- Holds one propeller blade to a small drone motor and is the pivot on which the blade swings.
- Datum: the motor's flat top, z = 0.
- Motor: M1.6 × 0.35 thread, right through a boss 2.2 mm deep. The motor's coils lie 0.3 mm beyond it.
- Blade hub: plastic, from z 0.08 to 5.2, with a 2.56 mm bore. A 3.8 mm recess has its floor at z 3.4.
- The blade must stay free when the screw is tight, with 0.1 to 0.2 mm of end play in all. Nothing may stand above the hub.
- Load: 45 N sideways at about z 1.7, at 10,000 rpm.
- The owner changes blades with one small hand tool.
- Outdoor use, so some damp.
- 800,000 a year.

The screw must clamp hard on the motor and yet leave the blade loose. A shoulder does both: 2.4 mm in diameter and 3.48 mm tall, it seats on the motor's top and leaves 0.16 mm of end play under the head.

The blade's pull tips it with 45 × 1.7 = 77 N mm. The ring between shoulder and thread stays closed if the clamp force is above 77 / 0.43 = 180 N. Boron steel hardened to class 10.9 gives several times that in M1.6. But vibration could still loosen a plain thread, and a loose screw lets a blade fly off. So the thread has a nylon locking patch, about 1 mm long, which leaves the first turn free to start by hand. The nylon grips for about five changes, so spare blades come with new screws.

Turning 800,000 pieces would waste most of the wire and much time, so they are cold headed in two blows, with the thread rolled. A rolled thread runs out before it reaches the shoulder, and on a shank of the full 1.6 mm the run-out would jam in the motor's thread before the shoulder seats. So the screw has a neck under the shoulder, 1.1 mm in diameter and 0.5 mm long, rolled along with the thread; at class 10.9 its proof load is still 0.95 mm² × 830 MPa = 790 N. Below it are 1.5 mm of thread, about four turns. Neck and thread together reach 2 mm down, so the screw ends inside the boss and clear of the coils. The head is 3.6 mm wide and 1.4 high, and ends 0.3 mm below the hub's top. Its 1.5 mm hex socket is 1 mm deep, which leaves 0.4 mm of head above the shoulder. Blackening with oil slows rust; the patch is fused on before the oiling, as nylon doesn't hold on an oily thread.

The part in build123d (millimetres):

```python
"""Shoulder screw. Shoulder screw M1.6; the shoulder seats on the motor's top and leaves the blade free."""

from build123d import *

MOTOR_THREAD = 1.6
HUB_SEAT = 3.4
BLADE_PLAY = 0.08
SHOULDER_D, BLADE_HEAD_D, BLADE_HEAD_H, BLADE_THREAD_L, BLADE_KEY, BLADE_KEY_DEPTH = 2.4, 3.6, 1.4, 2, 1.5, 1
BLADE_NECK_D, BLADE_NECK_L = 1.1, 0.5  # under the shoulder, for the thread's run-out; its length is part of BLADE_THREAD_L


def stack_of_cones(layers):
    """A round solid through layers (z, diameter)."""
    with BuildPart() as solid:
        with BuildSketch(Plane.XZ):
            Polygon((0, layers[0][0]), *[(d / 2, z) for z, d in layers], (0, layers[-1][0]), align=None)
        revolve(axis=Axis.Z)
    return solid.part


def blade_screw_layers(shank=MOTOR_THREAD):
    seat = HUB_SEAT + BLADE_PLAY
    top = seat + BLADE_HEAD_H
    return [(-BLADE_THREAD_L, shank - 0.3), (0.2 - BLADE_THREAD_L, shank), (-BLADE_NECK_L, shank), (-BLADE_NECK_L, BLADE_NECK_D), (0, BLADE_NECK_D), (0, SHOULDER_D), (seat, SHOULDER_D), (seat, BLADE_HEAD_D), (top - 0.25, BLADE_HEAD_D), (top, BLADE_HEAD_D - 0.5)]


layers = blade_screw_layers()  # the thread's nylon locking patch is left out
with BuildPart() as screw:
    add(stack_of_cones(layers))
    with BuildSketch(Plane.XY.offset(layers[-1][0])):
        RegularPolygon(BLADE_KEY / 2, 6, major_radius=False)
    extrude(amount=-BLADE_KEY_DEPTH, mode=Mode.SUBTRACT)

result = screw.part
```
